Design the tool shelf of a toy workbench, 10,000 a year. Its upper face is 77 mm above the worktop. X is from the bench's middle.

Behind it is a 400 mm wide, 6 mm thick panel, with 3 x 20 countersunk screws at X ±180, 72.5 mm above the worktop. Two posts, 9 wide and 36 deep, stand against the panel at X ±77; their tops are at 71 mm.

Tools, all 27 mm in front of the panel:

- X -164: square, blade 29 x 4, leaning back 12 degrees
- X -110: screwdriver, shaft 11, hanging by a 25 mm bead
- X -35: wrench, 24 x 6
- X 36: saw, 33 x 6 at this height
- X 129: hammer, shaft 12; its 24 mm grip is lifted out through the shelf and has a coned top

All but the screwdriver stand on the worktop. A child may pull down with 50 N.

The tools only need steadying, so this is a board with openings: 9 mm plywood, 400 x 54 mm, routed and painted. Plywood keeps the narrow bridges beside the openings from splitting along the grain.

The three slots are 7 mm wide with round ends. The leaning square needs 6 mm of that, and the 6 mm tools keep 1 mm of play. The screwdriver's hole is 23 mm, so its bead rests 1 mm over the rim all round. The hammer's is 26 mm, and its lower edge is rounded to 4 mm so that the grip's cone finds its way up.

Housings 3 mm deep locate the posts and leave 6 mm above them. Pilots of 2.1 mm in the back edge take the panel's screws.

The weakest section is at the hammer's hole, 28 mm wide less the rounding. There 50 N gives 50 × 103/4 ÷ 350 = 3.7 MPa. The front corners hang on one screw each and need a test.

The part in CadQuery (millimetres):

```python
"""Shelf. Z is up from its underside, 68 mm above the worktop; Y is toward the panel from its middle, 27 mm in front of the panel."""

import cadquery as cq

FIT = 0.2
EASE = 1
ROUND = 2
BACK_SCREW = (3, 20, 2.1, 3.2, 6.4)
WIDTH = 400
PANEL_T = 6
SHELF_SCREW_X = 180
SHELF_W = 54
SHELF_T = 9
TOOL_SLOT_W = 7
SQUARE_X, DRIVER_X, WRENCH_X, SAW_X, HAMMER_X = -164, -110, -35, 36, 129
TOOL_SLOTS = ((SQUARE_X, 36), (WRENCH_X, 30), (SAW_X, 38))
DRIVER_HOLE, HAMMER_HOLE = 23, 26  # the one holds the bead, the other passes the grip
POST_X, POST_W, POST_T = 77, 36, 9
HOUSING, HAMMER_LEAD_IN = 3, 4


def ease(body, radius):
    """Rounds the edges of both flat sides."""
    return body.faces("|Z").edges().fillet(radius)


def sunk(screw):
    """How far the head lies under the face."""
    return screw[4] / 2 - screw[0]


def pilot_depth(screw, through):
    return screw[1] + sunk(screw) - through + 1


shelf = cq.Workplane("XY").rect(WIDTH, SHELF_W).extrude(SHELF_T).edges("|Z").fillet(ROUND)
shelf = ease(shelf, EASE)

for x, length in TOOL_SLOTS:
    shelf = shelf.cut(cq.Workplane("XY").center(x, 0).slot2D(length, TOOL_SLOT_W).extrude(SHELF_T))
for x, d in ((DRIVER_X, DRIVER_HOLE), (HAMMER_X, HAMMER_HOLE)):
    shelf = shelf.cut(cq.Workplane("XY").center(x, 0).circle(d / 2).extrude(SHELF_T))
shelf = (
    shelf.faces("<Z")
    .edges(cq.selectors.NearestToPointSelector((HAMMER_X, 0, 0)))
    .fillet(HAMMER_LEAD_IN)
)

# housings for the posts
housings = (
    cq.Workplane("XY", origin=(0, SHELF_W / 2, 0))
    .pushPoints([(-POST_X, 0), (POST_X, 0)])
    .rect(POST_T + FIT, 2 * (POST_W + FIT))
    .extrude(HOUSING)
    .edges("|Z")
    .fillet(ROUND)
)
shelf = shelf.cut(housings)

pilots = (
    cq.Workplane("XZ", origin=(0, SHELF_W / 2, SHELF_T / 2))
    .pushPoints([(-SHELF_SCREW_X, 0), (SHELF_SCREW_X, 0)])
    .circle(BACK_SCREW[2] / 2)
    .extrude(pilot_depth(BACK_SCREW, PANEL_T))
)
shelf = shelf.cut(pilots)

result = shelf
```
